Each driven wheel of an indoor robot has a two-stage helical gearbox on the side of the frame. Design the case that carries its inner bearings and the motor. 24 a year.

Datum: axle axis at the frame's flat face, z outward, y up.
- Axle at (0, 0), layshaft at (56.5, −55.5), motor at (0, −76).
- 6002 bearings (15 × 32 × 9) on axle and layshaft, from z = 3 to 12.
- Gears from z = 14 to 46, with tip radii of 67.5 (axle) and 50.7 (layshaft). A separate lid closes the box at z = 48.
- The motor comes from behind the frame face: pilot 36 × 3, four M5 threads on a 54 mm circle.
- The frame ends at y = −118 and has a 68 mm hole round the motor. The rest can be tapped anywhere except y = −32 to −38, where a plate edge shows.
- Peak axle torque 120 N m; wheel load up to 960 N at z = 80.
- Packed with grease.

Gear centres decide how this box is made: both bearing seats and the motor's pilot are bored in one set-up, so the 79.2 and 60.0 mm spans don't depend on re-clamping. At 24 a year it is milled from 6061 block; a casting would need the same boring and a pattern as well.

The cavity follows the gears with about 2 mm to spare. The floor is 12 mm thick. Each seat is 9 mm deep with a 1 mm relief behind, which leaves 2 mm of metal to keep the grease in and a shoulder that touches only the outer ring.

The motor's screws go in from the gear side. Their heads lie sunk in 5.5 mm counterbores, because the layshaft's gear turns 2 mm above the floor. Six M6 screws pass through the full 48 mm into the frame, three above the plate edge and three below. The 12 mm rim leaves 2.7 mm on each side of their holes.

The model, in build123d:

```python
"""Gearbox case. z counts from the robot's middle, so the frame's flat face is at z = 197."""

import math
from build123d import *

Z = Vector(0, 0, 1)


def polar(radius, angle, centre=(0, 0)):
    return centre[0] + radius * math.cos(math.radians(angle)), centre[1] + radius * math.sin(math.radians(angle))


def spot(point, way):
    """The mouth of a hole; its z points out of the material."""
    return Location(Plane(origin=point, z_dir=way))


def spots(points, z, way=1):
    return [spot((x, y, z), Z * way) for x, y in points]


FRAME_X = 197
HELIX, FAST_GEARS, SLOW_GEARS = 15, (1, 20, 96), (1.5, 17, 85)  # module and teeth: 24 to 1
CASE_FLOOR = 209
CASE_TOP = 245
WHEEL_MOTOR_AT = (0, -76)
FAST_SPAN, SLOW_SPAN = (m * (a + b) / 2 / math.cos(math.radians(HELIX)) for m, a, b in (FAST_GEARS, SLOW_GEARS))
LAY_DROP = (SLOW_SPAN**2 - FAST_SPAN**2 + WHEEL_MOTOR_AT[1] ** 2) / (2 * WHEEL_MOTOR_AT[1])
LAY_AT = (math.sqrt(SLOW_SPAN**2 - LAY_DROP**2), LAY_DROP)
GEAR_ROOM, CASE_WALL = [((0, 0), 69.5), (LAY_AT, 52.5), (WHEEL_MOTOR_AT, 42)], 12
CASE_BOLTS = [polar(GEAR_ROOM[k][1] + CASE_WALL / 2, a, GEAR_ROOM[k][0]) for k, a in ((0, 45), (0, 110), (0, 170), (1, -5), (1, -60), (2, 205))]
WHEEL_MOTOR_BOLTS = spots([polar(27, a, WHEEL_MOTOR_AT) for a in (45, 135, 225, 315)], CASE_FLOOR - 5.5)
BEARINGS = {  # bore, outside, width
    "683": (3, 7, 3), "694": (4, 11, 4), "688": (8, 16, 5), "6700": (10, 15, 4), "6800": (10, 19, 5), "6900": (10, 22, 6), "6901": (12, 24, 6), "6802": (15, 24, 5),
    "6002": (15, 32, 9), "6805": (25, 37, 7), "6205": (25, 52, 15), "25x41": (25, 41, 8), "30x42": (30, 42, 7), "50x65": (50, 65, 7), "80x100": (80, 100, 10),
}
CLEARANCES = {2: 2.4, 2.5: 2.9, 3: 3.4, 4: 4.5, 5: 5.5, 6: 6.6, 8: 9, 10: 11}
COUNTERBORES = {2: 4.4, 2.5: 5.2, 3: 6.5, 4: 7.9, 5: 9.5, 6: 11, 8: 15, 10: 18}
DRILL_POINT = 0.3  # of the diameter


def outline(points, plane=Plane.XY):
    return plane * Face(Wire.make_polygon([(*p, 0) for p in points]))


def round_tool(points):
    return Solid.revolve(outline(points, Plane.XZ), 360, Axis.Z)


def drilled(d, depth, point=False):
    return round_tool([(0, 0), (d / 2, 0), (d / 2, -depth), (0, -depth - point * DRILL_POINT * d)])


def clear(m, depth):
    return drilled(CLEARANCES[m], depth)


def counterbored(m, depth, above):
    """A clearance hole below the head's seat and a counterbore above it."""
    r, big = CLEARANCES[m] / 2, COUNTERBORES[m] / 2
    return round_tool([(0, above), (big, above), (big, 0), (r, 0), (r, -depth), (0, -depth)])


def seat(bearing, relief=1.0, above=0.0):
    """An H7 seat with a lead-in, and a relief that leaves a shoulder for the outer ring alone."""
    bore, d, width = BEARINGS[bearing]
    r, inner = d / 2, round(d - (d - bore) / 3) / 2
    mouth = [(0, above), (r, above)] if above else [(0, 0), (r + 0.3, 0), (r, -0.3)]
    return round_tool(mouth + [(r, -width), (inner, -width), (inner, -width - relief), (0, -width - relief)])


def cut(tool, places):
    add([place * tool for place in places], mode=Mode.SUBTRACT)


def belt_line(circles):
    """The closed line of arcs and tangents round circles (centre, radius), given anticlockwise."""
    normals = []
    for (a, ra), (b, rb) in zip(circles, circles[1:] + circles[:1]):
        normals.append(math.degrees(math.atan2(b[1] - a[1], b[0] - a[0]) - math.acos((ra - rb) / math.dist(a, b))))
    edges = []
    for k, ((c, r), (n, rn)) in enumerate(zip(circles, circles[1:] + circles[:1])):
        first, last = normals[k - 1], normals[k]
        edges.append(Edge.make_three_point_arc(*(polar(r, a, c) for a in (first, first + (last - first) % 360 / 2, last))))
        edges.append(Edge.make_line(polar(r, last, c), polar(rn, last, n)))
    return Wire(edges)


def hull(circles, grow=0.0):
    return Face(belt_line([(c, r + grow) for c, r in circles]))


def gear_room():
    return [GEAR_ROOM[0], GEAR_ROOM[2], GEAR_ROOM[1]]


with BuildPart() as case:
    extrude(Pos(0, 0, FRAME_X) * hull(gear_room(), CASE_WALL), CASE_TOP - FRAME_X)
    extrude(Pos(0, 0, CASE_FLOOR) * hull(gear_room()), CASE_TOP - CASE_FLOOR, mode=Mode.SUBTRACT)
    cut(seat("6002"), spots([(0, 0), LAY_AT], CASE_FLOOR))
    cut(drilled(36, 12), spots([WHEEL_MOTOR_AT], CASE_FLOOR))  # the motor's pilot
    cut(counterbored(5, 7, 5.5), WHEEL_MOTOR_BOLTS)
    cut(clear(6, 48), spots(CASE_BOLTS, CASE_TOP))

result = case.part
```
